Bearing tube across a breaker's stick; a hinge pin turns in two bushes pressed into it.
- It works in a fork 270 mm wide inside. Each side also needs 4 mm for a bush collar, 5 for shims and 1 of play.
- Bushes: 85 mm seat, 70 long, 110 collar. A rubber dust ring, 124 across, lies round each collar, between the boss's end and the shims.
- Held in two plates with holes of 131.5 mm, whose outer faces are 240 mm apart. A plate must hang on the boss with about 1.5 mm of play.
- Grease enters midway through an M10x1 nipple.
- Load up to 230 kN, with shocks.
- 80 a year.

The fork fixes the length: 270 less twice 10 leaves 250 mm. The outside is 130 mm, which suits the plates' holes and leaves a full face under the 124 mm dust ring.

I turn it from thick S355 tube, which welds readily to the stick's plates. The wall is 22.5 mm. Welding still draws the bore, so the 85 mm seat is honed afterwards and the bushes go in last. Chamfers of 1 mm lead them in.

The two bushes leave 110 mm between them. The nipple's hole opens into that room, so one nipple feeds both. Its thread is 9 mm deep, well short of the bore. On 70 mm pins the bushes see 230 kN over 2 × 70 × 70, about 23 N/mm².

The part in build123d (millimetres):

```python
"""Hinge boss."""

from collections import namedtuple
from build123d import *

Thread = namedtuple("Thread", "d pitch core")
M10_FINE = Thread(10, 1, 9)
LEAD_IN = 1
BOOM_BOX = 220
FORK_PAD_T = 25
FORK_HALF = BOOM_BOX / 2 + FORK_PAD_T  # half the room in the boom's fork and in the bracket
BOSS_D = 130
BUSH_D = 85
COLLAR_T = 4
SIDE_PLAY = 1
SHIM_T = 5
HIGH = (Align.CENTER, Align.CENTER, Align.MAX)


def facing(at, out):
    """A place on a face that looks along out."""
    return Plane(origin=at, z_dir=out).location


def drilled(places, d, depth):
    with Locations(*places):
        Cylinder(d / 2, depth, align=HIGH, mode=Mode.SUBTRACT)


NIPPLE_SEAT, NIPPLE_THREAD = facing((BOSS_D / 2, 0, 0), (1, 0, 0)), 9


def boss_length(half):
    return 2 * (half - SHIM_T - SIDE_PLAY - COLLAR_T)


half = FORK_HALF

end = boss_length(half) / 2
with BuildPart() as tube:
    Cylinder(BOSS_D / 2, 2 * end)
    Hole(BUSH_D / 2)
    chamfer(tube.edges().filter_by(GeomType.CIRCLE), LEAD_IN)
    drilled([NIPPLE_SEAT], M10_FINE.d, NIPPLE_THREAD)
    drilled([NIPPLE_SEAT], M10_FINE.core, BOSS_D / 2)

result = tube.part
```
